This part closes the electronics room in the underside of a desktop robot's steel foot, carries the circuit board and holds the control cable. Datum: the foot's centre, with z = 0 on the bench; sizes in mm.

- Recess in the foot: 64 × 66, corners R10, 4.5 deep, with four M3 threads at (±27, ±23)
- Room above the recess: 44 × 60
- Board: 29 × 42, underside at z = 7.5, two 3.2 holes at (16, −18) and (−6, 16)
- Cable: 10 diameter, leaving toward −x at y = 13 through a groove 12 wide with its roof at z = 11. The roof begins at x = −22. A tug on the cable must not reach the board
- Nothing may touch the bench
- Indoors, dry
- 50 a year

One piece has to be lid, board carrier and cable clamp. Printing it in PA12 gives bosses and saddle without tooling.

The plate is 63.6 × 65.6 mm, which leaves 0.2 mm all round. It is 4 mm thick in a 4.5 mm recess, so it stays 0.5 mm off the bench. Four counterbores, 2 mm deep, sink M3 button heads, which are 1.65 mm high, and leave 2 mm of nylon under them. Cap heads, 3 mm high, would stand on the bench.

Two 8 mm bosses rise 3 mm to the board's underside. Their 4 mm holes take melted-in M3 inserts and stop 1.8 mm short of the outside.

A flat-bottomed saddle, 12 mm wide, is cut down to z = 2. With the groove's roof at z = 11 it leaves 9 mm for a 10 mm cable, so tightening the cover squeezes the cable by 1 mm over almost 10 mm of length. Only 1.5 mm of plate remains under the saddle, its thinnest place.

The squeeze alone doesn't keep a tug from the board. Taken as solid soft PVC (E about 10 MPa), the cable presses back with about 40 N, and at a friction of 0.3 the two faces hold some 24 N; a hand can tug with 100 N. So before the cover goes on, a 3.6 mm cable tie is pulled to 60 N, with a tensioning tool, round the cable's jacket just inside the room, between x = −22 and −16, with its head up, where it catches on the steel above the groove's roof. It presses on the jacket with 2π × 60 N, some 380 N, and at the same friction holds about 110 N, more than the tug even without the squeeze. The cores behind it are left slack.

CAD program (build123d, mm):

```python
"""Plinth cover. Its saddle squeezes the controller's 10 mm cable against the roof of the plinth's groove; a cable tie inside the room takes a tug."""

from build123d import *

LEAD_IN = 0.3
PRINT_PLAY = 0.2
M3_HOLE_D = 3.4
TIE_ROOM_D = 6.4
INSERT_WALL = 0.5
PLINTH_ROOM = (44, 60, 27)
PLINTH_RECESS = (64, 66, 4.5)
PLINTH_RECESS_R = 10
PLINTH_COVER_T = 4
COVER_SCREWS = (54, 46)
COVER_SCREW_SEAT = 2.5
CORD_GROOVE = (12, 11)
CORD_Y = 13
CORD_SADDLE_Z = 2
BOARD_AT = (5, -1, 7.5)
BOARD_SCREWS = [(-11, 17), (11, -17)]
BOARD_BOSS_D = 8
BOARD_INSERT_LENGTH = 4
HANGING = (Align.CENTER, Align.CENTER, Align.MAX)
BOARD_PLACE = Pos(BOARD_AT) * Rot(0, 0, 180)

width, length, top = PLINTH_RECESS
with BuildPart() as cover:
    with BuildSketch(Plane.XY.offset(top)):
        RectangleRounded(width - 2 * PRINT_PLAY, length - 2 * PRINT_PLAY, PLINTH_RECESS_R - PRINT_PLAY)
    extrude(amount=-PLINTH_COVER_T)
    chamfer(cover.faces().sort_by(Axis.Z)[-1].edges(), LEAD_IN)
    with Locations(*[BOARD_PLACE * Pos(at) for at in BOARD_SCREWS]):
        Cylinder(BOARD_BOSS_D / 2, BOARD_AT[2] - top, align=HANGING)
        Hole(3 / 2 + INSERT_WALL, BOARD_INSERT_LENGTH + 1.2)
    with Locations((-width / 2, CORD_Y, CORD_SADDLE_Z)):
        Box((width - PLINTH_ROOM[0]) / 2 + CORD_GROOVE[0] / 2, CORD_GROOVE[0], top, align=(Align.MIN, Align.CENTER, Align.MIN), mode=Mode.SUBTRACT)
    with Locations(Pos(0, 0, top - PLINTH_COVER_T) * Rot(180, 0, 0)):
        with GridLocations(*COVER_SCREWS, 2, 2):
            CounterBoreHole(M3_HOLE_D / 2, TIE_ROOM_D / 2, COVER_SCREW_SEAT - top + PLINTH_COVER_T)

result = cover.part
```
